- Hangs a spray nozzle from the end of a drone's boom.
- Datum: the boom's axis above the nozzle; z up.
- The boom is a level aluminium tube, 16 mm outside with a 0.8 mm wall. It ends 13 mm beyond the datum.
- Below hangs a rigid PVC pipe, 16 mm thick, whose top is at z -21. It has to stay square to the boom.
- A hose tail sticks out of the pipe's side, with its upper edge at z -73.5.
- Pipe and nozzle weigh about 70 g and shake with the rotors; landings reach 2 g.
- The nozzle must be set plumb on assembly, and the holder must come off the boom for repair.
- Pesticide, sun, daily washing.
- 600 a year.

The holder joins two tubes at right angles, with a slit clamp on one and a deep socket for the other. At 600 a year I sinter it in PA12: no mould, and the crossing bores need no slides.

A collar 24 mm wide goes round the boom, bored 16.04 mm, and ends 1 mm short of the tube's end. It is slit by 1.4 mm on top, and one M4 screw through two lugs, 18 mm above the axis, closes it. Loosened, it turns until the nozzle hangs plumb, or slides off. Sintering strays by up to 0.3 mm, though, so a bore sintered at 16.04 mm can come out 0.26 mm smaller than the boom, too tight for either. So I have it sintered at 15.7 mm, which comes out at 16 mm at most, and reamed to 16.04 mm. The reamer has spiral flutes, which don't catch in the slit.

The stem below is 21 mm thick and reaches z -65, 8.5 mm above the hose tail. Its 16.6 mm socket holds the pipe over 44 mm, nearly three diameters, so the pipe stays square. The same 0.3 mm of stray can shrink a 16.3 mm socket to 16 mm, with no room for adhesive; this one leaves a gap of 0.15 to 0.45 mm all round. The socket's wall is 2.2 mm, ample for 70 g. The pipe's end and the socket are roughened and bonded with a two-part epoxy paste, which fills such a gap, and a jig holds the pipe square until it sets.

Above the pipe a 12 mm bore runs on up to the boom. Without a drain, about 1.5 ml of pesticide and washing water can gather there and spill when the holder comes off. So a 4 mm hole crosses the stem from side to side at z -20. It reaches 1 mm below the pipe's top, so no sill holds liquid back, and 3 mm of its height is open above the pipe. The adhesive must leave it open: a 2.5 mm rod is pushed through before it sets.

The model below is the finished part, with its bore reamed. The one to sinter is make_nozzle_holder(reamed=False), with its bore at 15.7 mm.

The part in FreeCAD (millimetres):

```python
"""Nozzle holder. The brief's datum lies at (605, 0, 393) here; x runs along the boom toward its end, and z is up."""

import FreeCAD as App
import Part
from FreeCAD import Vector

boom_d = 16
boom_z = 393
brace_y = -5
nozzle_x, drop_z, barb_z = 605, (258, 372), 314
pinch_z = 18
bore_stock = 0.34  # for the reamer: more than sintering strays
drain_d = 4


def rod(a, b, d):
    a, b = Vector(*a), Vector(*b)
    return Part.makeCylinder(d / 2, (b - a).Length, a, b - a)


def post(x, y, z0, z1, d):
    return rod((x, y, z0), (x, y, z1), d)


def slab(xs, ys, zs):
    low = [min(v) for v in (xs, ys, zs)]
    return Part.makeBox(*[abs(v[1] - v[0]) for v in (xs, ys, zs)], Vector(*low))


def through_y(x, z, d):
    return rod((x, -400, z), (x, 400, z), d)


def pinch_collar(x, width, way, stock=0):
    """A slit collar on the boom, its lugs above (1) or below (-1). Its bore has stock for the reamer."""
    lugs = slab((x - 7, x + 7), (brace_y, -brace_y), (boom_z, boom_z + way * (pinch_z + 6)))
    lugs = lugs.makeFillet(6, [e for e in lugs.Edges if e.BoundBox.YLength > 1])
    return [rod((x - width / 2, 0, boom_z), (x + width / 2, 0, boom_z), 21.6), lugs], \
           [rod((x - 20, 0, boom_z), (x + 20, 0, boom_z), boom_d + 0.04 - stock), slab((x - 20, x + 20), (-0.7, 0.7), (boom_z, boom_z + way * 30)), through_y(x, boom_z + way * pinch_z, 4.4)]


def make_nozzle_holder(reamed=True):
    """The finished holder, or the one to sinter. The pipe's socket leaves room for adhesive however the sintering strays."""
    solid, cuts = pinch_collar(nozzle_x, 24, 1, 0 if reamed else bore_stock)
    holder = post(nozzle_x, 0, barb_z + 14, boom_z - 3, 21).multiFuse(solid).removeSplitter()
    cuts += [post(nozzle_x, 0, barb_z, drop_z[1], boom_d + 0.6), post(nozzle_x, 0, barb_z, boom_z, 12)]
    cuts.append(through_y(nozzle_x, drop_z[1] + 1, drain_d))  # drains the bore down to the pipe's top
    for tool in cuts:
        holder = holder.cut(tool)
    return holder.removeSplitter()


result = make_nozzle_holder()
Part.show(result)
```
